- Purpose: bar hands from the turning end of a motor pulley on a tracked robot; it carries no load but knocks.
- Datum: the motor's horizontal axis, and the vertical plane of the cover screws, square to it.
- The pulley's end screw, 10.5 mm across, reaches 41.8 mm outboard of that plane.
- The pulley's end flange, 60 mm across, turns with its face 38.5 mm outboard of that plane. The cover's outboard end is open and stops at 38 mm; its round top rises 48.5 mm above the axis.
- The motor's cover has flat flanks 97 mm apart, reaching 36 mm below the axis. Two M4 screws enter each flank in the datum plane, 12 and 30 mm below the axis, and can hold this part too.
- Track pads pass outboard of the cover; their highest corners come to 25 mm below the axis. Stay 5 mm clear.
- Rain and splashing. 100 a year.

A U-shaped strap round the cover reaches past the pulley and uses screws that are already there. It is 1.5 mm 5052, laser-cut and folded twice, 97 mm inside to slip over the flanks.

The strap's legs are 24 mm high, from 6 mm above the axis to 18 mm below, which leaves 7 mm over the pads. A front of the same height would just cover the end screw: the pulley's flange reaches 30 mm above and below the axis, so 24 mm of it would stay open to fingers at the top. The front therefore rises to 49 mm above the axis, 92 mm wide and with round corners, to cover the mouth of the cover. Its inner face stands 44 mm outboard of the screws' plane, 2.2 mm beyond the pulley's screw head. That leaves a 6 mm slot round the cover's mouth, and the flange's rim lies 18.5 mm further in, beyond a fingertip's reach.

With one screw a side the strap could swing down onto the track. Each leg therefore has a tab, 18 mm long, that drops to 36 mm below the axis and takes the lower screw as well. The tabs end inboard, so they don't reach the pads. The 5 mm holes allow for the folds. The strap doesn't bar the whole opening round the pulley.

At the bottom it still misses its purpose: the front ends 18 mm below the axis, for the pads. So the lowest 12 mm of the flange stays open, and a finger laid between two pads can still reach it. No strap that clears the pads can cover all of that, so the front also carries a warning sign, a weatherproof sticker: hands off until the battery is switched off.

The model, in FreeCAD, leaves out the sticker:

```python
"""Belt guard.

The origin lies on the strap's outer face, 45.5 mm outboard of the cover screws' plane and 6 mm below the motor's axis; Y points inboard and Z up.
"""

import math

import FreeCAD as App
import Part
from FreeCAD import Vector

FRAME_Y = 270
FRAME_T = 8
RISER_R = 47
COVER_SKIRT = 36
COVER_SCREWS = (12, 30)
GUARD_Y, GUARD_L, GUARD_H, GUARD_DOWN, GUARD_TAB = 319.5, 54.5, 24, 6, 18  # a tab on each leg reaches the cover's lower screw
GUARD_FRONT = (92, 49, 40)  # width, height above the motor's axis, corner radius; it hides the pulley's flange and carries the warning sign
THIN = 1.5


def outline(points):
    """A face through (x, y, z) or (x, y, z, corner radius), with right angles at the rounded corners."""
    corners = [Vector(*p[:3]) for p in points]
    edges, starts, ends = [], [], []
    for i, p in enumerate(points):
        c = corners[i]
        r = p[3] if len(p) > 3 else 0
        back = (corners[i - 1] - c).normalize()
        ahead = (corners[(i + 1) % len(corners)] - c).normalize()
        starts.append(c + back * r)
        ends.append(c + ahead * r)
        if r:
            middle = c + (back + ahead) * (r * (1 - math.sqrt(0.5)))
            edges.append(Part.Arc(starts[i], middle, ends[i]).toShape())
        if i + 1 < len(points):
            following = points[i + 1]
            k = following[3] if len(following) > 3 else 0
            edges.append(Part.LineSegment(ends[i], corners[i + 1] - ahead * k).toShape())
    edges.append(Part.LineSegment(ends[-1], starts[0]).toShape())
    return Part.Face(Part.Wire(edges))


half, tab, edge, low = RISER_R + 2 * THIN, GUARD_L - GUARD_TAB, -GUARD_H / 2, GUARD_DOWN - COVER_SKIRT
wide, high, corner = GUARD_FRONT
top = GUARD_DOWN + high
bend = 2  # inside radius
inner = half - THIN

strap = outline([
    (-half, GUARD_L, edge),
    (-half, 0, edge, bend + THIN),
    (half, 0, edge, bend + THIN),
    (half, GUARD_L, edge),
    (inner, GUARD_L, edge),
    (inner, THIN, edge, bend),
    (-inner, THIN, edge, bend),
    (-inner, GUARD_L, edge),
]).extrude(Vector(0, 0, GUARD_H))

# the raised front keeps between the folds
front = outline([
    (-wide / 2, 0, 0),
    (wide / 2, 0, 0),
    (wide / 2, 0, top, corner),
    (-wide / 2, 0, top, corner),
]).extrude(Vector(0, THIN, 0))

tabs = []
for x in (-half, half - THIN):
    tabs.append(outline([
        (x, GUARD_L, 0),
        (x, tab - 6, 0),
        (x, tab - 6, edge),
        (x, tab, edge, 3),
        (x, tab, low, 3),
        (x, GUARD_L, low, 3),
    ]).extrude(Vector(THIN, 0, 0)))

guard = strap.multiFuse([front] + tabs)
for d in COVER_SCREWS:
    start = Vector(-half, GUARD_Y - FRAME_Y - FRAME_T / 2, GUARD_DOWN - d)
    guard = guard.cut(Part.makeCylinder(5 / 2, 2 * half, start, Vector(1, 0, 0)))

result = guard.removeSplitter()
Part.show(result)
```
